Design a rib for a small aircraft's wing, 390 mm from the centre plane. It keeps two thin ABS skins in shape and passes their lift to a carbon spar. Distances are aft of the root's leading edge and above the chord plane.

- Local section: leading edge at 29.5 mm, chord 266 mm, NACA 2411 (11 % thick, 2 % camber), thickened evenly toward the rear to a trailing edge of 2.1 mm. Skins: 1.0 mm above, 0.9 mm below.
- A joining strip fills the first 9 mm behind the leading edge.
- Spar tube: 18 mm diameter, centre 103.8 mm aft, 6.5 mm up. Skins grow up to 3 mm along it with temperature, so it must be free to slide.
- Four foam webs, 2 mm thick, cross at 82, 128, 180 and 232 mm. They are lowered in from above and keep their upper halves.
- Three leads pass 150 to 166 mm aft, 4 mm up.
- Lift on this rib at 4 g: 17 N.
- 300 a year, for left and right wings.

A flat profile with holes is quickest from 3 mm plywood on the laser, and plywood glues well to ABS and foam. The outline lies 0.2 mm inside both skins for adhesive. It starts 10.2 mm behind the leading edge, clear of the joining strip, and stops at 93 % of the chord, where the skins are only about 5 mm apart.

The spar hole is 18.2 mm and stays unglued, so the skins can move along the tube. Lift pushes the rib up, so the wood below the tube does the work. There are 6.4 mm of it, against 3 mm above, and the 17 N press on it with about 0.3 MPa.

The webs drop into slots 2.2 mm wide, open at the top and reaching to mid-height, so neither rib nor web is cut through. Two rounded openings save weight. The rear one, 40 × 17.5 mm, also passes the leads.

CAD program (CadQuery, mm):

```python
"""Second rib, drawn lying flat: x runs forward from the root's leading edge, so distances aft are negative; y runs up from the chord plane. On the left wing its underside is the outboard face."""

import math
import cadquery as cq

BOND = 0.2  # adhesive line on the inside of formed skins
FIT = 0.1  # adhesive line at printed and laser-cut faces; round the spar it is play and stays free of glue
PLY = 3
WING_X, WING_Z, INCIDENCE, DIHEDRAL = 769, 34, 4, 0.7
ROOT_Y = 78
TIP_Y = 800
ROOT_CHORD, TIP_CHORD, TIP_SWEEP = 308, 212, 68
WING_THICKNESS, WING_CAMBER = 0.11, 0.02  # NACA 2411
WING_EDGE = 2.1  # trailing edge of two skins
SKIN_WALL = {1: 1.0, -1: 0.9}
RIB_Y = (230, 390, 540, 700)
WEB_X, WEB_T, NOSE_LAP = (-82, -128, -180, -232), 2, 9  # webs between the skins, out to the third rib; the strip behind the leading edge
MAIN_TUBE = (665, 38)  # x and z in the fuselage
MAIN_JOINER, TUBE_WALL = (16, 520), 1  # diameter, length
MAIN_SLEEVE_D = MAIN_JOINER[0] + 2 * TUBE_WALL
WING_AT = (
    cq.Location((WING_X, 0, WING_Z))
    * cq.Location((0, 0, 0), (1, 0, 0), DIHEDRAL)
    * cq.Location((0, 0, 0), (0, 1, 0), -INCIDENCE)
)


def steps(start, end, count):
    return [start + (end - start) * k / count for k in range(count + 1)]


def foil_points(lead, trail, thickness, face, depth=0.0, camber=0.0, edge=1.0, end=1.0):
    """The upper (face 1) or lower (face -1) side of a four-digit section, depth under its outside, from the nose to end of the chord."""

    def skin(u):
        half = 5 * thickness * (0.2969 * u ** 0.5 - 0.126 * u - 0.3516 * u ** 2 + 0.2843 * u ** 3 - 0.1036 * u ** 4)
        mean = camber * ((0.8 * u - u * u) / 0.16 if u < 0.4 else (0.2 + 0.8 * u - u * u) / 0.36)
        return lead + (trail - lead) * u, (lead - trail) * (mean + face * half) + face * u * edge / 2

    def under(u):
        x, z = skin(u)
        way_x, way_z = 0, face
        if u > 1e-4:
            (x0, z0), (x1, z1) = skin(u - 1e-5), skin(u + 1e-5)
            length = math.hypot(x1 - x0, z1 - z0)
            way_x, way_z = (x1 - x0) / length, (z1 - z0) / length
        return x - way_z * face * depth, z + way_x * face * depth

    return [under(root * root) for root in steps(0, end ** 0.5, 14)]


def wing_edges(y):
    """x of the leading and the trailing edge."""
    t = (y - ROOT_Y) / (TIP_Y - ROOT_Y)
    return -TIP_SWEEP * t, -TIP_SWEEP * t - ROOT_CHORD - (TIP_CHORD - ROOT_CHORD) * t


def wing_section(y, face, depth=0.0, end=1.0):
    return foil_points(*wing_edges(y), WING_THICKNESS, face, depth, WING_CAMBER, WING_EDGE, end)


def wing_room(y, face, depth=0.0, end=1.0):
    """The same, with depth counted from the adhesive line inside the skins."""
    return wing_section(y, face, SKIN_WALL[face] + BOND + depth, end)


def wing_height(x, y, face):
    lead, trail = wing_edges(y)
    return wing_section(y, face, end=(lead - x) / (lead - trail))[-1][1]


def web_middle(x, y):
    """z at which a web and a rib are halved into each other."""
    return sum(wing_height(x, y, face) for face in (1, -1)) / 2


y = RIB_Y[1]

outer = y + PLY / 2
lead, trail = wing_edges(outer)
end = 0.93
bays = [(lead - 17, WEB_X[0] + 7), (WEB_X[1] - 6, WEB_X[2] + 6)]

upper, lower = (wing_room(outer, face, end=end) for face in (1, -1))
outline = upper[::-1] + lower[1:]
centre = (WING_AT.inverse * cq.Location((MAIN_TUBE[0], y, MAIN_TUBE[1]))).toTuple()[0]

rib = (
    cq.Workplane("XY")
    .spline(outline, parameters=list(range(len(outline))))
    .close()
    .extrude(PLY)
)
rib = rib.cut(cq.Workplane("XY").moveTo(centre[0], centre[2]).circle(MAIN_SLEEVE_D / 2 + FIT).extrude(PLY))
rib = rib.cut(cq.Workplane("XY").moveTo(lead - NOSE_LAP - 1.2 + 10, 0).rect(20, 40).extrude(PLY))
rib = rib.cut(
    cq.Workplane("XY")
    .pushPoints([(x, web_middle(x, y) - FIT + 15) for x in WEB_X])
    .rect(WEB_T + 2 * FIT, 30)
    .extrude(PLY)
)
for front, rear in bays:  # lightening, and the way of the leads
    top = min(wing_height(x, outer, 1) for x in (front, rear))
    bottom = max(wing_height(x, outer, -1) for x in (front, rear))
    rib = rib.cut(
        cq.Workplane("XY")
        .moveTo((front + rear) / 2, (top + bottom) / 2)
        .slot2D(front - rear, top - bottom - 8)
        .extrude(PLY)
    )

result = rib
```
